One screw holds the latch that locks a removable camera head into a sewer crawler; 200 a year. Crews undo it at the roadside, in gloves.

It goes up from below, through 11 mm of latch and then a 3 mm wall, both with 4.5 mm holes, into an M4 thread 8.2 mm deep in the stainless neck of the head. The latch has a recess for the head, 8 mm across and 5 mm deep. A separate pin takes the pull on the camera head, so the screw only keeps the latch up against knocks, say 200 N. It gets wet with sewage, and nothing should stick out below the latch.

A standard M4 × 20 socket cap screw does this, cold-headed and bought by the box. At 200 a year a special captive screw isn't worth making.

Latch and wall take 14 mm, so a 20 mm shank leaves 6 mm in the thread. That is one and a half diameters, and it stays clear of the 8.2 mm bottom.

The cylindrical head is 7 mm across and 4 mm high, so it fits the 8 mm recess and lies 1 mm below the surface, out of the way of stones. Its internal hexagon takes a 3 mm key, which holds better than a slot when the recess is dirty.

The 200 N load is only 200 / 8.8 = 23 MPa. Stainless is there for the sewage, not for strength. Thread locker, which the crawler's other screws have, won't do here: its bond breaks the first time a crew undoes the screw, and after that nothing keeps it from working loose or from seizing in the stainless neck. So this screw must be bought with a nylon patch on the last 6 mm of its thread, which grips again at each refit, and get a smear of anti-seize grease. Once it runs in with the fingers alone, it needs replacing.

The part in build123d (millimetres):

```python
"""Latch screw, drawn head up: z = 0 is the underside of the head, and the shank points down. In the crawler it stands the other way up."""

import math
from build123d import *

SINK = 2.24  # ISO 10642 head, in diameters


def polar(r, degrees):
    return r * math.cos(math.radians(degrees)), r * math.sin(math.radians(degrees))


def bolt_circle(r, count, start=0):
    return [polar(r, start + 360 * k / count) for k in range(count)]


CUT = Mode.SUBTRACT


def outline(points):
    """A flat face through the points, rounded where a point gives a radius."""
    corners = [p[:2] for p in points]
    clockwise = sum((b[0] - a[0]) * (b[1] + a[1]) for a, b in zip(corners, corners[1:] + corners[:1])) > 0
    with BuildSketch() as flat:
        Polygon(*(corners[::-1] if clockwise else corners), align=None)
        for u, v, radius in (p for p in points if len(p) == 3):
            fillet(flat.vertices().sort_by_distance((u, v))[0], radius)
    return flat.sketch


def half_section(profile):
    """A turned outline as (radius, z), with its chamfers cut."""
    points = [Vector(p[0] / 2, p[1]) for p in profile]
    section = []
    for k, (here, given) in enumerate(zip(points, profile)):
        ends = [here + (points[j % len(points)] - here).normalized() * given[2] for j in (k - 1, k + 1)] if len(given) == 3 else [here]
        section += [(p.X, p.Y) for p in ends]
    return section


def turned(profile, mode=Mode.ADD):
    revolve(Plane.XZ * outline(half_section(profile)), axis=Axis.Z, mode=mode)


def hexagon(across):
    return outline(bolt_circle(across / math.sqrt(3), 6))


HEADS = {"ISO4762": {1.6: (3, 1.6), 2: (3.8, 2), 2.5: (4.5, 2.5), 3: (5.5, 3), 4: (7, 4), 5: (8.5, 5), 8: (13, 8)},
         "ISO7380": {3: (5.7, 1.65), 4: (7.6, 2.2), 5: (9.5, 2.75)}}
SCREWS = {  # A2-70, each set with medium thread locker, except the latch screw, which has a nylon patch; the M8 screws of the wheels are tightened to 8 N m
    "Cover screw": ("ISO7380", 3, 10), "Boss screw": ("ISO10642", 3, 10), "Lid screw": ("ISO10642", 4, 10), "Motor screw": ("ISO4762", 3, 10),
    "Bracket screw": ("ISO4762", 3, 40), "Main board screw": ("ISO7380", 3, 6), "Guard screw": ("ISO4762", 3, 10),
    "Rim screw": ("ISO4762", 5, 16), "Wheel screw": ("ISO4762", 8, 25), "Hub screw": ("ISO4762", 8, 12), "Lug screw": ("ISO4762", 5, 16),
    "Rail screw": ("ISO4762", 4, 14), "Hook screw": ("ISO4762", 4, 20), "Shaft screw": ("ISO4762", 5, 12), "Brace screw": ("ISO10642", 5, 12),
    "Upper rail screw": ("ISO7380", 4, 10), "Tail screw": ("ISO4762", 3, 8), "Lift motor screw": ("ISO4762", 3, 14), "Coupling screw": ("ISO4026", 4, 4),
    "Yoke screw": ("ISO4762", 5, 12), "Socket screw": ("ISO4762", 3, 12), "Deck board screw": ("ISO4762", 2.5, 6), "Lamp screw": ("ISO4762", 3, 12),
    "Lamp board screw": ("ISO4762", 2, 4), "Bezel screw": ("ISO10642", 2.5, 10), "Latch screw": ("ISO4762", 4, 20), "Cap screw": ("ISO4762", 3, 22),
    "Roll motor screw": ("ISO10642", 2, 6), "Head plug screw": ("ISO4762", 2, 6), "Bridge screw": ("ISO10642", 2, 8), "Roll pinion screw": ("ISO4026", 2, 2.5),
    "Spindle screw": ("ISO4762", 2.5, 8), "Head board screw": ("ISO4762", 2, 4), "Cheek screw": ("ISO4762", 2.5, 8), "Swing bracket screw": ("ISO4762", 2, 5),
    "Swing motor screw": ("ISO4762", 1.6, 4), "Face screw": ("ISO10642", 2.5, 12), "Face board screw": ("ISO4762", 2, 5), "Zoom screw": ("ISO4762", 2, 4),
    "Zoom foot screw": ("ISO7380", 3, 6), "Pivot screw": ("ISO4762", 5, 12), "Slider screw": ("ISO10642", 5, 12), "Thrust screw": ("ISO10642", 6, 12),
    "Adapter screw": ("ISO4762", 5, 25), "Bevel cover screw": ("ISO7380", 3, 8), "Link screw": ("ISO7380", 5, 12), "Worm block screw": ("ISO4762", 2, 8),
    "Edge screw": ("ISO7380", 3, 10),
}


def make_screw(standard, d, length):
    shank = [(0, -length), (d, -length, 0.12 * d)]
    across, top = HEADS.get(standard, {}).get(d, (d, 0))
    head = {"ISO4762": [(d, 0), (across, 0), (across, top, 0.1 * d)],
            "ISO7380": [(d, 0), (across, 0), (across, 0.15 * top), (0.85 * across, 0.6 * top), (0.5 * across, top)],
            "ISO10642": [(d, (1 - SINK) * d / 2), (SINK * d, 0)], "ISO4026": [(d, 0)]}[standard]
    with BuildPart() as screw:
        turned([*shank, *head, (0, top)])
        extrude(Pos(0, 0, top) * hexagon({"ISO4762": 0.78, "ISO4026": 0.48}.get(standard, 0.62) * d), -0.42 * d, mode=CUT)
    return screw.part


result = make_screw(*SCREWS['Latch screw'])
```
